A rover's wheel turns on two bearings round a fixed motor housing. This part joins bearings, wheel and motor.

Distances run inboard from the wheel's seat.
- The wheel has a 68 mm bore, from 0 to 10.5, and a flat web at 0, clamped by six M3 screws on a 28 mm circle.
- They thread into a driving flange, 36 across and 3.4 thick, with an 18 mm pilot. It slides on the motor's shaft.
- Fixed parts, 44 across, end at 6.
- Two bearings, 40 x 52 x 7, lie at 9.5 to 16.5 and 25.5 to 32.5. Their outer rings turn.
- A seal carrier bears at 36, with a 51.94 spigot and six M3 screws on a 60 mm circle.
- Load: 200 N on the wheel, 9 N m, 11 rpm.
- The wheel must run true and come off without opening the bearings.
- Twelve a year.

The part is a cup: bearings inside, wheel outside, drive through its floor. For the wheel to run true, bearing seat, pilot and wheel register are turned in one chucking, from 7075.

The load always points down while the outer rings turn, so they would creep in a loose seat. The seat is 51.98 mm, a press fit, and a 49 mm shoulder stops the outboard ring and clears the 44 mm fixed parts.

From the wheel's seat to those parts there is 6 mm, and the flange takes 3.4. The floor is therefore 2 mm, which leaves 0.6 mm of running gap. Thin as it is, it lies clamped between flange and web, and friction carries the torque.

The wheel sits on a register of 67.96 mm, and comes off with its six screws while the seal carrier holds the bearings. At the inboard end the full diameter returns, to give the carrier's screws metal for 7.5 mm of thread. Between the two, a waist of 58 mm leaves a 3 mm wall and saves weight.

The part in build123d (millimetres):

```python
"""Wheel hub. z runs outboard, and the wheel's seat lies at z = 76.5: a distance in the brief is 76.5 - z."""

from math import cos, radians, sin
from build123d import *

def sind(angle):
    return sin(radians(angle))


def cosd(angle):
    return cos(radians(angle))


PITCH = {2: 0.4, 2.5: 0.45, 3: 0.5, 4: 0.7, 5: 0.8, 6: 1}  # ISO 261
CLEAR = {2: 2.4, 2.5: 2.9, 3: 3.4, 4: 4.5, 5: 5.5, 6: 6.6}  # ISO 273
LEAD = 0.4  # lead-in chamfer of seats and spigots
SLIP = 0.04  # play of a spigot in its bore
TIGHT = 0.02
SPOKE_FROM = 66
CAP_SCREW_R = 14
WHEEL_BEARING = (40, 52, 7)
GEAR_FACE = 67
DOG_D, DOG_PILOT, DOG_FROM, DOG_FACE, HUB_END = 36, 18, 71.1, 74.5, 76.5
HUB_D, HUB_FROM, HUB_SEAT, HUB_SHOULDER = 68, 40.5, WHEEL_BEARING[1] - TIGHT, 49
HUB_WAIST, HUB_WAIST_FROM, HUB_WAIST_TO = 58, 51.5, SPOKE_FROM - 0.5
RETAINER_SCREW_R = 30
FLIP = Rot(180, 0, 0)


def on(places, *within):
    """Each of the inner places on each of the outer ones."""
    return [place * inner for place in places for inner in within]


def ring(radius, angles, z=0):
    return [Pos(radius * cosd(angle), radius * sind(angle), z) for angle in angles]


SIX = range(0, 360, 60)
DOWN = (Align.CENTER, Align.CENTER, Align.MAX)


def outline(*points, radius=0):
    with BuildSketch() as sketch:
        Polygon(*points, align=None)
        if radius:
            fillet(sketch.vertices(), radius)
    return sketch.sketch


def turned(*points, mode=Mode.ADD):
    """Revolves an outline of (diameter, z) points about z."""
    revolve(Plane.XZ * outline(*((d / 2, z) for d, z in points)), Axis.Z, mode=mode)


def hole(places, d, depth):
    with Locations(*places):
        Cylinder(d / 2, depth, align=DOWN, mode=Mode.SUBTRACT)


def tapped(places, size, depth):
    """A blind thread, with its core hole three pitches deeper."""
    hole(places, size, depth)
    hole(places, size - PITCH[size], depth + 3 * PITCH[size])


seat, register, floor = HUB_SEAT, HUB_D - SLIP, DOG_FROM + 0.4
with BuildPart() as hub:
    turned((seat + 2 * LEAD, HUB_FROM), (HUB_D - 1, HUB_FROM), (register, HUB_FROM + 0.5), (register, HUB_WAIST_FROM), (HUB_WAIST, HUB_WAIST_FROM), (HUB_WAIST, HUB_WAIST_TO),
           (register, HUB_WAIST_TO), (register, HUB_END - 1), (HUB_D - 2, HUB_END), (DOG_PILOT, HUB_END), (DOG_PILOT, DOG_FACE), (DOG_D + 1, DOG_FACE), (DOG_D + 1, floor),
           (HUB_SHOULDER, floor), (HUB_SHOULDER, GEAR_FACE), (seat, GEAR_FACE), (seat, HUB_FROM + LEAD))
    hole(ring(CAP_SCREW_R, SIX, HUB_END), CLEAR[3], HUB_END - DOG_FACE)
    tapped(on(ring(RETAINER_SCREW_R, SIX, HUB_FROM), FLIP), 3, 7.5)

result = hub.part
```
